A home robot charges through two contacts under its belly, 40,000 a year in all. It drives forward over the dock, whose sprung blocks stand 11 mm above the floor and slide along the contact from its front end. Each contact carries up to 1.5 A and must survive daily docking.

Datum: the end wall of the recess and its roof, which is 14.1 mm above the floor at that wall and rises forward at 0.6° for draft. The recess is 9 mm wide, runs forward from that wall and is open below; the belly's skin lies about 3 mm under the roof. A slit through the wall, 5 mm wide and 0.8 mm high, has its upper edge level with the roof. The wall is 3.5 mm thick. Behind it a receptacle for a 2.8 × 0.8 mm tab brings the wire.

The contact should press a block down by at least 1 mm.

Ramp, crest, anchor and tab can all come from one strip; the spring is in the dock's blocks. I use brass 0.8 mm thick, because the tab and the slit both ask for that thickness. It is stamped, formed, and nickel-plated afterwards, so the edges are covered too.

From the wall the pad, 8 mm wide, drops at 60° to a rounded crest, then rises forward at 18°. An arriving block meets the gentle side and slides up to the crest. The crest lies 9.7 mm above the floor, so it presses the block down by 1.3 mm. The front tip ends about 0.2 mm under the recess roof. A block at the crest lifts it by only about 0.005 mm per newton, so under a sprung block's few newtons it stays clear unless the tang has play in its slit, and the pad is held at the wall alone. That is enough: even 5 N, 9 mm from the wall, bends the tang with 45 N mm, which makes 96 MPa, and half-hard brass yields at about 300 MPa.

Behind the pad a tang, 4.4 mm wide, enters the slit up to its shoulder. Its barbs are 5.3 mm across, so they bite 0.15 mm a side into the 5 mm slit, and still 0.1 mm when tolerances of ±0.05 mm on barbs and slit both go against them. Barbs of 5.08 mm would bite only 0.04 mm a side. The same tolerances can take that up, and then plugging in the receptacle or driving off the dock can push the contact out. The tab follows, 6.3 mm long, with a 1.2 mm hole for the receptacle.

The model, in CadQuery:

```python
"""Charge contact. Formed before it is plated. It is pressed into its slit up to the shoulder, and the pad's tip ends just under the roof of its recess.
x = 0 is the recess's end wall, with -x forward; at that wall the roof is at z = 0.8."""

import math
import cadquery as cq

CONTACT_W = 8
CONTACT_T = 0.8
CONTACT_R = 0.8
CONTACT_SHOULDER = 1
CONTACT_TIP_R = 1.5
CONTACT_BENDS = [(-60, 2.8), (78, 11.4)]  # (angle, straight after it): the pad's crest stands about 1.4 proud of the belly
TANG_W = 4.4
TANG_GRIP = 3.5
BARB_W = 5.3  # bites 0.15 a side into the slit, which is 5 wide
TAB_W, TAB_X, TAB_L, TAB_HOLE_D = 2.8, 4.2, 6.3, 1.2  # DIN 46244, 2.8 x 0.8
SIDES = (1, -1)


def contact_outline(pad, tip_r=0):
    """The pad toward -x; the barbed tang and its tab toward +x: (x, y, corner radius)."""
    half = [(-pad, CONTACT_W / 2, tip_r), (0, CONTACT_W / 2, 0.4), (0, TANG_W / 2, 0), (1, TANG_W / 2, 0), (1.1, BARB_W / 2, 0), (1.7, BARB_W / 2, 0),
            (TANG_GRIP, TANG_W / 2, 0), (TAB_X, TAB_W / 2, 0), (TAB_X + TAB_L, TAB_W / 2, 0.8)]
    return [(x, -y, r) for x, y, r in half] + half[::-1]


outline = contact_outline(CONTACT_SHOULDER)
contact = (
    cq.Workplane("XY")
    .polyline([corner[:2] for corner in outline])
    .close()
    .moveTo(TAB_X + TAB_L / 2, 0)
    .circle(TAB_HOLE_D / 2)
    .extrude(CONTACT_T)
)
for x, y, r in outline:
    if r:
        contact = contact.edges(cq.selectors.NearestToPointSelector((x, y, CONTACT_T / 2))).fillet(r)

# the strip's end: its normal points along the strip, its local y through the thickness
end = cq.Workplane(cq.Plane(origin=(-CONTACT_SHOULDER, 0, CONTACT_T / 2), xDir=(0, -1, 0), normal=(-1, 0, 0)))
for angle, straight in CONTACT_BENDS:
    centre = math.copysign(CONTACT_R + CONTACT_T / 2, angle)
    bend = end.rect(CONTACT_W, CONTACT_T).revolve(abs(angle), (0, centre), (-math.copysign(1, angle), centre))
    turn = math.radians(angle)
    end = end.transformed(rotate=(-angle, 0, 0), offset=(0, centre * (1 - math.cos(turn)), centre * math.sin(turn)))
    leg = end.rect(CONTACT_W, CONTACT_T).extrude(straight)
    contact = contact.union(bend).union(leg)
    end = end.transformed(offset=(0, 0, straight))

tips = [end.plane.toWorldCoords((side * CONTACT_W / 2, 0, 0)).toTuple() for side in SIDES]
contact = contact.newObject(
    [contact.edges(cq.selectors.NearestToPointSelector(tip)).val() for tip in tips]
).fillet(CONTACT_TIP_R)

result = contact
```
